We need 14,400 small tabs a year to hold plastic covers on a robot arm's housings. One design must suit every cover. Take the screw's axis, where it meets the housing's inner seat, as the origin.

The seat is a flat pad 11 mm wide that ends 7.5 mm below the screw. The cover's rim is 7.5 mm above it. From 10.5 mm above the screw, the PC-ABS cover has two parallel ribs, each 0.9 mm thick and 7.2 mm apart at the foot, with 0.5° of draft; they reach 2.4 mm inward past the seat's plane. A 2.2 mm screw for plastics comes from outside and stands about 4.4 mm or more past the seat.

The tightest housing leaves 4.6 mm of room inward, up to a circuit board. The cover's foam seal pulls with about 12 N a tab, and the covers come off for service.

Each tab carries a light pull, but must take a screw repeatedly and join a PC-ABS cover. I mould it in PC-ABS, so that it can be solvent-welded between the ribs.

It is 23 mm long, 9 mm wide and 4.4 mm deep. The depth gives the 2.2 mm screw two diameters of thread in a 1.7 mm pilot hole, and just fits the 4.6 mm of room. The tip ends 4.5 mm below the screw.

The upper 8 mm has a rebate along each edge, 1.0 mm wide and 2.5 mm deep. That leaves a 7 mm tongue between the ribs with up to 0.1 mm a side for solvent, and 0.1 mm beyond the ribs' edges. The full-width shoulder stops against the rib ends, which sets the screw's height.

A 1.5 mm chamfer on the tip guides the tab past the housing's rim. The sides have 1° of draft from the back, where the mould parts.

The part in build123d (millimetres):

```python
"""Cap tab."""

import math
from functools import cache
from build123d import *

class Sizes:
    """A named set of sizes."""

    def __init__(self, **sizes):
        self.__dict__.update(sizes)


TAPPING = Sizes(d=2.2, head_d=4.2, head=1.8, pilot=1.7)
TAB = Sizes(width=9, depth=4.4, drop=12, tenon=8, screw=7.5, sink=0.3, draft=1, pad=11, lead_in=1.5)  # a cap's tabs and their pads
CAP_RIB = Sizes(thick=0.9, foot=3, grip=2.4, draft=0.5, play=0.1)  # two hold each tab; at about half the wall they leave no sink marks


def broken(corners):
    """The points of an outline of (r, z) corners; a third number chamfers its corner."""
    points = []
    for k, (r, z, *size) in enumerate(corners):
        for other in (corners[k - 1], corners[(k + 1) % len(corners)]) if size else ():
            share = size[0] / math.dist((r, z), other[:2])
            points.append((r + (other[0] - r) * share, z + (other[1] - z) * share))
        if not size:
            points.append((r, z))
    return points


def section(corners, plane=Plane.XZ):
    with BuildSketch(plane) as sketch:
        with BuildLine():
            Polyline(broken(corners), close=True)
        make_face()
    return sketch.sketch


@cache
def make_cap_tab():
    """Solvent-welded between two of a cap's ribs, which lie in its rebates. The origin is where its screw enters; x points away from the cap."""
    shoulder, tip = -TAB.screw - CAP_RIB.foot, TAB.drop - TAB.screw
    with BuildPart() as tab:
        with BuildSketch(Plane.XY.offset(-TAB.depth)):
            with Locations((tip, 0)):
                Rectangle(tip - shoulder + TAB.tenon, TAB.width, align=(Align.MAX, Align.CENTER))
        extrude(amount=TAB.depth, taper=TAB.draft)
        extrude(section([(tip - TAB.lead_in, 0), (tip, -TAB.lead_in), (tip, 0)]), TAB.width, both=True, mode=Mode.SUBTRACT)
        with BuildSketch():
            with Locations([(shoulder, side * TAB.width / 2) for side in (1, -1)]):
                Rectangle(TAB.tenon + 1, 2 * (CAP_RIB.thick + CAP_RIB.play), align=(Align.MAX, Align.CENTER))
        extrude(amount=-CAP_RIB.grip - CAP_RIB.play, mode=Mode.SUBTRACT)
        Hole(TAPPING.pilot / 2)
    return tab.part


result = make_cap_tab()
```
